Filtered air leaves a floor robot's dust bin at the rear and must reach the eye of a fan lying flat behind it. Datum: robot centre at floor level, y rearward, z up, in mm.

- Bin outlet: 91 × 30, round (0, 59.5, 50). The bin lifts straight out, so the joint leans back 8° toward its top. A foam frame, 3 thick with an 88 × 28 opening, is glued to the duct.
- The duct also fills a window in the bin's well, 107 wide at the top and 112 at the foot, z 23 to 68.
- Fan: top at z 51, eye 26 across at (0, 108), foam ring 3.5 thick on it.
- Ceiling: z 68.
- Bosses for 2.2 screws at (±58, 64.5), top at z 33.
- Passage at least 400 mm² up to the fan's eye; the fan's outlet has 312 mm².
- Suction up to 2.5 kPa.
- 100,000 a year.

Only 17 mm lie between fan and ceiling, so the passage narrows quickly from 88 × 28 mm to a flat pocket over the fan. At its entry the pocket is 62 × 9.2 mm. Where it reaches the hole over the fan it is still about 54 × 8.7 mm, or 460 mm² with its round corners, against the 400 mm² asked for.

It is moulded in ABS with 1.6 mm walls; the flange is 2.2 mm thick, and the funnel's sides and floor are 2 to 2.7 mm. At 2.5 kPa the 62 mm roof, taken as a simply supported strip, sees 1.2 N mm per mm of length, or 3 MPa.

The pocket tapers to the rear, so one core draws out through the front. A slide forms the 28 mm hole over the fan, where the foam ring is squeezed by about 1 mm.

The front flange leans 8° with the joint. At 106 mm wide and up to z 67.7 it fills the well's window, but for gaps of up to 3 mm at the sides and 1 mm at the foot, and backs the foam frame. Two ears stand on the bosses. Their screw slots are open to the rear, so they leave the mould along the same pull.

The part in CadQuery (millimetres):

```python
"""Intake duct."""

import math
import cadquery as cq

WALL, RIB_DRAFT = 2, 0.6
DECK_Z = 70
CEILING_Z = DECK_Z - WALL
SMALL_CLEAR = 2.4
OUTLET_W, OUTLET_Z = 88, (36, 64)
SEAL_TILT = 8
STEP_Z = 21
RAISED_Z = STEP_Z + WALL
FAN_Y = 108
FAN_Z = (35, 51)
FAN_INLET = 26
DUCT_Y = 61.8
DUCT_W = 106
DUCT_WALL = 1.6
DUCT_EAR = (58, 64.5, 33)
DUCT_POCKET = (62, 9.4, 69.5)  # the pocket's width and height at its entry, before 0.2 comes off the height, and the y of that entry

OUTLET_H, OUTLET_MID = OUTLET_Z[1] - OUTLET_Z[0], sum(OUTLET_Z) / 2
TILT = math.radians(SEAL_TILT)


def duct_face(back):
    """The intake duct's tilted face, moved back along y."""
    return cq.Plane((0, DUCT_Y + back, OUTLET_MID), (-1, 0, 0), (0, math.cos(TILT), -math.sin(TILT)))


def face_y(z, back=0):
    """The y of the tilted face at a height."""
    return DUCT_Y + back + (z - OUTLET_MID) * math.tan(TILT)


def section(plane, wide, high, r):
    """A rounded rectangle, centred on the plane's origin."""
    wire = cq.Workplane(plane).rect(wide, high).val()
    return wire.fillet2D(r, wire.Vertices())


def duct_body(grow):
    """The intake's passage, grown by a wall: a funnel from the bin's outlet to a flat pocket over the fan's eye."""
    (w, h, start), top = DUCT_POCKET, OUTLET_Z[1]
    rows = [(start + 0.9 * grow, w, top - h, top - 0.2), (FAN_Y + FAN_INLET / 2 + 6 + grow, w - 18, top - h + 0.6, top - 0.8)]
    sections = [section(duct_face(1.4 * grow), OUTLET_W + 2 * grow, (OUTLET_H + 2 * grow) / math.cos(TILT), 3 + grow)]
    for y, wide, z0, z1 in rows:
        plane = cq.Plane((0, y, (z0 + z1) / 2), (-1, 0, 0), (0, 1, 0))
        sections.append(section(plane, wide + 2 * grow, z1 - z0 + 2 * grow, 3 + grow))
    body = cq.Workplane(obj=cq.Solid.makeLoft(sections, True))
    return body.faces(">Y").edges().fillet(DUCT_WALL / 2 + grow)


outside, inside = duct_body(DUCT_WALL), duct_body(0)

# the tilted flange
low, high, thick = RAISED_Z + 1, CEILING_Z - 0.3, 1.4 * DUCT_WALL
duct = (
    cq.Workplane("YZ")
    .polyline([(face_y(low), low), (face_y(low, thick), low), (face_y(high, thick), high), (face_y(high), high)])
    .close()
    .extrude(DUCT_W / 2, both=True)
    .edges("|Y")
    .fillet(2)
)

# the passage, with a fillet where its top meets the flange
corner_z = OUTLET_Z[1] + DUCT_WALL
duct = (
    duct.union(outside)
    .edges(cq.selectors.NearestToPointSelector((0, face_y(corner_z, thick), corner_z)))
    .fillet(WALL / 2)
    .cut(inside)
)

# the ears and their open screw slots
x, y, z = DUCT_EAR
ears = (
    cq.Workplane("ZX", origin=(0, DUCT_Y - 1.4, 0))
    .pushPoints([(z + 1, x - 3), (z + 1, 3 - x)])
    .rect(2, 14)
    .extrude(y + 3.3 - (DUCT_Y - 1.4), taper=RIB_DRAFT)
)
slots = (
    cq.Workplane("XY", origin=(0, 0, z - 1))
    .pushPoints([(x, y + 2), (-x, y + 2)])
    .slot2D(4 + SMALL_CLEAR, SMALL_CLEAR, 90)
    .extrude(4)
)

# the opening over the fan's eye
eye = (
    cq.Workplane("XY", origin=(0, FAN_Y, FAN_Z[1]))
    .circle((FAN_INLET + 2) / 2)
    .extrude(OUTLET_Z[1] - DUCT_POCKET[1] / 2 - FAN_Z[1])
)

result = duct.union(ears).cut(slots).cut(eye)
```
